1,800 a year of a short axle for a drone's propeller motor. Heights are from the underside of the lower bearing.

- Two bearings of 12 mm bore: 0 to 6 and 30 to 36, with loose spacers between them and above, up to 38.
- The rotating bell has a 12 mm bore from 38 to 50. It must sit without play and can't be allowed to climb off: the propeller lifts with up to 140 N.
- Above it lies a hub plate, 3 mm thick with a 15.2 mm bore, that needs centring. Its top face must stay free, as other parts lie on it.
- The bell drives the hub directly, so no drive torque passes here.
- The inner rings and spacers must be clamped against the bell from below. There, a space 20 mm across and 15 mm deep is free.
- Wet, with farm chemicals.

The bearings fix the diameter, and the load is light: 140 N over the thinnest section, 93 mm² round the thread, is 1.5 MPa. So I choose 303 stainless for rust resistance and easy turning.

Fits matter more than strength. The bearing journal is ground to 11.99 mm, so the rings slide on. The bell's seat is ground to 12.03 mm, a press fit.

A 15 mm head above the bell stops it from climbing off. The same head centres the hub plate with 0.2 mm of play, and ends 0.3 mm below the plate's top face.

At the foot an M5 thread, 13 mm deep, takes a screw and washer. The shaft ends 0.4 mm inside the lower bearing, so the washer presses on the inner ring and clamps the whole stack. Without that step it could seat on the shaft and leave the rings loose.

CAD program (build123d, mm):

```python
"""Motor shaft. Ground, and pressed into the bell; its head takes the lift and centres the hub. The underside of the lower bearing lies at z = 24."""

from build123d import *

POD_HEIGHT = 24
TOWER_TOP = 60
SHAFT_D = 12
SHAFT_HEAD_D = 15
HUB_Z = 74
HUB_PLATE_T = 3


def at(origin=(0, 0, 0), z=(0, 0, 1), x=None):
    """The place whose Z, and X if given, point those ways."""
    return Location(Plane(origin, x_dir=x, z_dir=z))


def half_section(*points, plane=Plane.XZ):
    """What is revolved: (radius, height) corners."""
    with BuildSketch(plane) as sketch:
        Polygon(*points, align=None)
    return sketch.sketch


SHAFT_FOOT, SHAFT_THREAD = POD_HEIGHT + 0.4, 13
JOURNAL_D, SHAFT_SEAT_D = SHAFT_D - 0.01, SHAFT_D + 0.03
grinding = 0.0

r, seat, head, top = JOURNAL_D / 2 + grinding, SHAFT_SEAT_D / 2 + grinding, SHAFT_HEAD_D / 2, HUB_Z + HUB_PLATE_T - 0.3
with BuildPart() as shaft:
    revolve(half_section((0, SHAFT_FOOT), (r - 0.5, SHAFT_FOOT), (r, SHAFT_FOOT + 0.5), (r, TOWER_TOP + 0.5), (seat, TOWER_TOP + 1.5), (seat, HUB_Z), (head, HUB_Z), (head, top - 0.5), (head - 0.5, top), (0, top)), Axis.Z)
    with Locations(at((0, 0, SHAFT_FOOT), z=(0, 0, -1))):
        Hole(2.5, SHAFT_THREAD)

result = shaft.part
```
